We need the layer that turns plain light into two heart-shaped eyes on a toy robot's face. It must block all other light, and it also has to hold the window in the head. Volume is 100,000 a year, in a car that gets hot.

Datum: centre of the window, X sideways, Y up.

- Window in front: a squarish oval, 36.6 x 30 mm (exponent 3.15). A moulding stub may stand on its back within 2 mm of (0, 15).
- Seat behind: flat, 0.15 mm from the window's back, with a 10.9 mm square opening at each eye, in which the milky film lies.
- Mouth ring: 9.0 mm, at (0, −5.6), passes through.
- Eyes: centred on (±9.55, 4). Each is lit evenly over an 8.5 mm square, from behind a milky film 10.6 mm square that has to stay put on this layer.

The hearts should read as a grid of separate dots.

One piece can both mask and bond if it is black double-sided tape. PET, 0.15 mm thick, fills the gap exactly, and its rear adhesive holds the milky films too. Printing the window would still leave it to be glued.

Each heart has 55 round dots, nine columns by nine rows, of 0.65 mm at 0.87 mm pitch. It measures 8 x 0.87 + 0.65 = 7.6 mm each way, so about 0.45 mm of the lit square is left over on each side and the outer dots stay bright.

The bridges between dots are only 0.22 mm. That asks for an etched die, with the waste lifted off on the liner. Whether the adhesive creeps into the dots in the heat has to be tested.

The outline follows the window. A 9.3 mm hole clears the mouth ring, and a notch of 2 mm radius at the top edge clears the stub.

CAD program (CadQuery, mm):

```python
"""Heart mask."""

import math
import cadquery as cq

FACE_W = 36.6
FACE_H = 30
FACE_FULLNESS = 3.15
FACE_PLAY = 0.15
GATE_POCKET_R = 2  # the window is gated on its back by the top edge, where tape and recess leave room for the stub
MASK_T = 0.15
EYE_X, EYE_Z, DOT_PITCH, DOT_D = 9.55, 4, 0.87, 0.65
HEART = [(2, 3), (1, 4), (0, 4), (0, 4), (0, 4), (0, 3), (0, 2), (0, 1), (0, 0)]  # lit columns of each row, from the middle out
MOUTH_Z = -5.6
MOUTH_RING_D = 9
MOUTH_HOLE_D = MOUTH_RING_D + 2 * FACE_PLAY


def pair(x, y):
    return [(-x, y), (x, y)]


def oval(width, height, fullness, count=32):
    """A rounded-box outline: fullness 2 is an ellipse, more is squarer."""
    points = []
    for k in range(count):
        c, s = math.cos(2 * math.pi * k / count), math.sin(2 * math.pi * k / count)
        reach = (abs(c) ** fullness + abs(s) ** fullness) ** (-1 / fullness)
        points.append((width / 2 * reach * c, height / 2 * reach * s))
    return cq.Workplane("XY").spline(
        points, periodic=True, parameters=list(range(count + 1)), makeWire=True
    )


def gate_pocket():
    """Room for the stub of the window's gate."""
    return cq.Workplane("XY").moveTo(0, FACE_H / 2).circle(GATE_POCKET_R).extrude(MASK_T)


def heart_dots():
    """Place of each dot of both hearts."""
    return [(x + column * DOT_PITCH, z + (len(HEART) // 2 - row) * DOT_PITCH)
            for x, z in pair(EYE_X, EYE_Z) for row, (first, last) in enumerate(HEART)
            for column in range(-last, last + 1) if abs(column) >= first]


mask = (
    oval(FACE_W, FACE_H, FACE_FULLNESS)
    .pushPoints([(0, MOUTH_Z)])
    .circle(MOUTH_HOLE_D / 2)
    .pushPoints(heart_dots())
    .circle(DOT_D / 2)
    .extrude(MASK_T)
    .cut(gate_pocket())
)

result = mask
```
